A glue needle leans 15 degrees so that it can work at the foot of a wall. This part carries its two holding rings and hangs from a turning arm.

Sizes run up the needle's line from its tip (s), and across it:
- The rings' backs are 16 mm behind the needle's line; the arm's face is 21 mm behind it.
- Lower ring: s = 48 to 56, M3 thread in the middle, 3 mm dowels at ±6, all at s = 52.
- Upper ring: M3 threads at ±9, s = 129.
- Arm: M4 threads at ±14, s = 150; 3 mm dowels at (-17, 143) and (17, 157).
- No part may cross the vertical line through the tip.
- Spare M3 fixings for later nozzles.
- A knock of 20 N at the tip must not bend it.
- It is seen by a camera: no glare.

200 a year.

Between rings and arm there are exactly 5 mm, so this is a 5 mm plate, milled from 6061 flat bar.

The lean sets the outline. At a distance s from the tip, the vertical is s tan 15° away from the needle's line. That is 12.9 mm at the lower end and 25 mm at s = 95. The plate has half widths of 9 and 21 mm there, so it tapers toward the nose and stays clear of the wall.

The 20 N knock is worst at the lower ring, where three holes leave 9.6 mm of width: 20 x 52 / 40 = 26 MPa.

Each pair of dowels has one round hole and one slot, 4 x 3 mm. The lower ring and the arm go back to the same place after service, and small errors in spacing don't jam them. Four spare holes and two short slots take other nozzles. Black anodising keeps reflections out of the camera.

The model, in CadQuery:

```python
"""Holder plate."""

import cadquery as cq


def pm(half, about=0):
    """The two values that lie half to each side of about."""
    return (about - half, about + half)


def grid(first, second):
    return [(a, b) for a in first for b in second]


CLEAR = {3: 3.4, 4: 4.5, 5: 5.5, 6: 6.6, 8: 9.0}
LEAD_IN = 0.5
HOLDER_W, HOLDER_NOSE, HOLDER_S, HOLDER_Y = 42, 18, (48, 95, 161), (16, 21)  # measured up the needle's line from its tip
HOLDER_TOP, HOLDER_SPARE, HOLDER_SLOTS = grid(pm(14), [150]), grid(pm(13), (96, 108)), grid(pm(7), [85])
HOLDER_DOWELS, HOLDER_DOWEL_SLOT = [(-17, 143), (17, 157)], (4, 3)
BARREL_RING = dict(at=124, t=10, feet=pm(9))  # takes a 10 ml barrel
NOSE_RING = dict(at=48, t=8, feet=[0], dowels=pm(6))


def make_holder_plate():
    """z runs up the needle's line from its tip."""
    nose, waist, top = HOLDER_S
    side = [(HOLDER_NOSE / 2, nose), (HOLDER_W / 2, waist), (HOLDER_W / 2, top)]
    rings = [(x, r["at"] + r["t"] / 2) for r in (BARREL_RING, NOSE_RING) for x in r["feet"]]
    pinned, slotted = zip(HOLDER_DOWELS, grid(NOSE_RING["dowels"], [NOSE_RING["at"] + NOSE_RING["t"] / 2]))  # each pair of dowels has a hole and a slot
    thick = HOLDER_Y[1] - HOLDER_Y[0]
    return (
        cq.Workplane("XZ", origin=(0, HOLDER_Y[0], 0))
        .polyline(side + [(-x, z) for x, z in side[::-1]])
        .close()
        .extrude(-thick)
        .edges("|Y").edges(">>Z[1]").fillet(20)
        .edges("|Y").edges("<Z").fillet(1)
        .edges("|Y").edges(">Z").fillet(2)
        .pushPoints(HOLDER_TOP).hole(CLEAR[4])
        .pushPoints(rings + HOLDER_SPARE).hole(CLEAR[3])
        .pushPoints(pinned).cskHole(3, 3 + 2 * LEAD_IN, 90)
        .pushPoints(HOLDER_SLOTS).slot2D(9, 3.4).cutBlind(-thick)
        .pushPoints(slotted).slot2D(*HOLDER_DOWEL_SLOT).cutBlind(-thick)
    )


result = make_holder_plate()
```
